Inside the front housing of a leg press, two level cross members, 140 mm apart in height, tie two uprights together and hold the socket of the screen's pole. Measured from the member's middle, the uprights' inner faces lie at ±221 mm, the 48.3 mm socket touches the front face at 0, and a panel with 5 kg of electrics is screwed to the rear face with M5 at ±112 mm; an M5 earth screw is also wanted there at +147 mm. A 200 N pull on the screen puts about 1,000 N fore and aft on the middle of the upper member, the place is dry, and 300 are needed a year.

The load bends the beam fore and aft, while the panel hangs on its rear face, so a square section suits both. I take 30 x 30 x 2 tube in S235, which welds directly to the uprights and the socket. Held simply at its ends, it sees 1,000 N x 442 mm / 4 = 111 N m, or about 61 MPa.

It is sawn square to 442 mm, the distance between the uprights. A 2 mm wall is too thin for a good M5 thread, so the rear wall alone is drilled 7 mm for three rivet nuts, 109, 333 and 368 mm from one end. Only one earth screw is needed, but both beams get its hole, so a single part serves at both heights.

CAD program (CadQuery, mm):

```python
"""Cage beam: z runs from one end, not from the middle, and +x is the rear."""

import cadquery as cq

HALF, SKIN = 255, 2  # half width, sheet thickness
FRAME_GAP = 2  # between the frame and the housing's sheet metal
FRAME_HALF = HALF - SKIN - FRAME_GAP
BAR, BAR_WALL, BAR_R = 30, 2, 4  # the square tube's width, wall and corner radius
BAR_Y = FRAME_HALF - BAR / 2
RIVET_NUT = {4: (6, 10), 5: (7, 11)}  # hole and length; they give tube and sheet a full thread
PANEL_FIX_Y = 112
EARTH_Y = 147


def rounded_box(w, h, r, length):
    return cq.Workplane("XY").box(w, h, length, centered=(True, True, False)).edges("|Z").fillet(r)


def box_tube(w, h, wall, r, length):
    bore = rounded_box(w - 2 * wall, h - 2 * wall, r - wall, length)
    return rounded_box(w, h, r, length).cut(bore)


def bar(length, nuts):
    """Square tube along z, with holes in its +x wall for (z, thread) rivet nuts."""
    tube = box_tube(BAR, BAR, BAR_WALL, BAR_R, length)
    for z, d in nuts:
        wall_face = cq.Workplane("YZ", origin=(BAR / 2, 0, z))
        tube = tube.cut(wall_face.circle(RIVET_NUT[d][0] / 2).extrude(-2 * BAR_WALL))
    return tube


BETWEEN_BARS = 2 * BAR_Y - BAR
CAGE_BEAM = (BETWEEN_BARS, [(BETWEEN_BARS / 2 + y, 5) for y in (-PANEL_FIX_Y, PANEL_FIX_Y, EARTH_Y)])

result = bar(*CAGE_BEAM)
```
